The boat's beacon, camera and horn ride on a flat plate at the top of a short removable mast. This part is the upright between the mast's foot and that plate.

Datum: the middle of the upright's lower end, heights upward.
- The foot is an angle, 66 mm wide and 25 high, behind the upright. Two M5 screws come through it from behind, at 14 up and 22 to each side.
- The plate's underside is at 186.5. Two M4 screws come down through it, 79.5 to each side.
- The horn passes fore and aft through the upright. There it is up to 75.5 wide and 76.3 high, at the upright's front face, with corners of 32 mm radius, and its centre is at 125.5. It must not touch.

Branches can hit the plate with 100 N, fore and aft or sideways, 190 mm above the datum. It lives outdoors, in salt spray too. One per boat, 100 a year.

The horn needs a clear way through the middle, and the plate's screws are 159 mm apart, so the upright becomes a flat fork. I laser cut it from 9.53 mm aluminium 6061-T6 and tumble it. Nothing is bent or welded.

The stem is 66 mm wide, to match the foot, and takes two M5 threads. Above it, two arms about 20 mm wide, measured level, lean outward and pass the horn with some 5 mm to spare. Large radii at the crotch and at the outer knees avoid sharp notches.

The plate's thickness comes from its edges. Each tip has an M4 thread, 10 mm deep, cut into the edge, and that leaves 2.8 mm of metal on either side.

The weak direction is fore and aft. Just above the crotch, 100 N × 139 mm on two arms gives 13,900 / 600 = 23 MPa, which 6061-T6 carries easily.

The model, in build123d:

```python
"""Mast fork. x points to starboard, y up and z aft; the datum, the middle of the lower end, is at (0, 404.53, 4.77)."""

from build123d import *

FORK_PLATE = 9.53
ARM_Z = 395
FORK_FOOT_Z = ARM_Z + FORK_PLATE
FORK_TOP_Z = 591
FORK_STEM, FORK_KNEE_Z, FORK_ARM, FORK_CROTCH = 33, 440, (72, 91), (16, 452)
FORK_TIP_Y = 79.5
FOOT_SCREW_Y = 22
FOOT_SCREW_H = 14


def seat(at, way=(0, 0, 1), across=(0, 1, 0)):
    """A place on a face, with z standing out of it."""
    return Location(Plane(at, x_dir=across, z_dir=way))


def outline(*points, plane=Plane.XZ):
    """A polygon on a plane; a corner with a third number is rounded to that radius."""
    with BuildSketch(plane) as sketch:
        Polygon(*(p[:2] for p in points), align=None)
        for p in points:
            if len(p) > 2:
                fillet(sketch.vertices().sort_by_distance((p[0], p[1], 0))[0], p[2])
    return sketch.sketch


SIDES = (-1, 1)
FORK_THREAD, FORK_DRILL = 10, 13
FORK_TIPS = [seat((s * FORK_TIP_Y, FORK_TOP_Z, FORK_PLATE / 2), (0, 1, 0), (1, 0, 0)) for s in SIDES]

(inner, outer), (crotch_r, crotch_z) = FORK_ARM, FORK_CROTCH
half = [(FORK_STEM, FORK_FOOT_Z), (FORK_STEM, FORK_KNEE_Z, 30), (outer, FORK_TOP_Z - 3), (outer, FORK_TOP_Z), (inner, FORK_TOP_Z), (crotch_r + 2, crotch_z, crotch_r + 4)]
with BuildPart() as fork:
    extrude(outline(*half, *((-p[0], *p[1:]) for p in half[::-1]), plane=Plane.XY), FORK_PLATE)
    with Locations(*((s * FOOT_SCREW_Y, FORK_FOOT_Z + FOOT_SCREW_H, FORK_PLATE) for s in SIDES)):  # M5
        Hole(2.5)
    with Locations(*FORK_TIPS):  # M4
        Hole(2, FORK_THREAD)
        Hole(1.65, FORK_DRILL)

result = fork.part
```
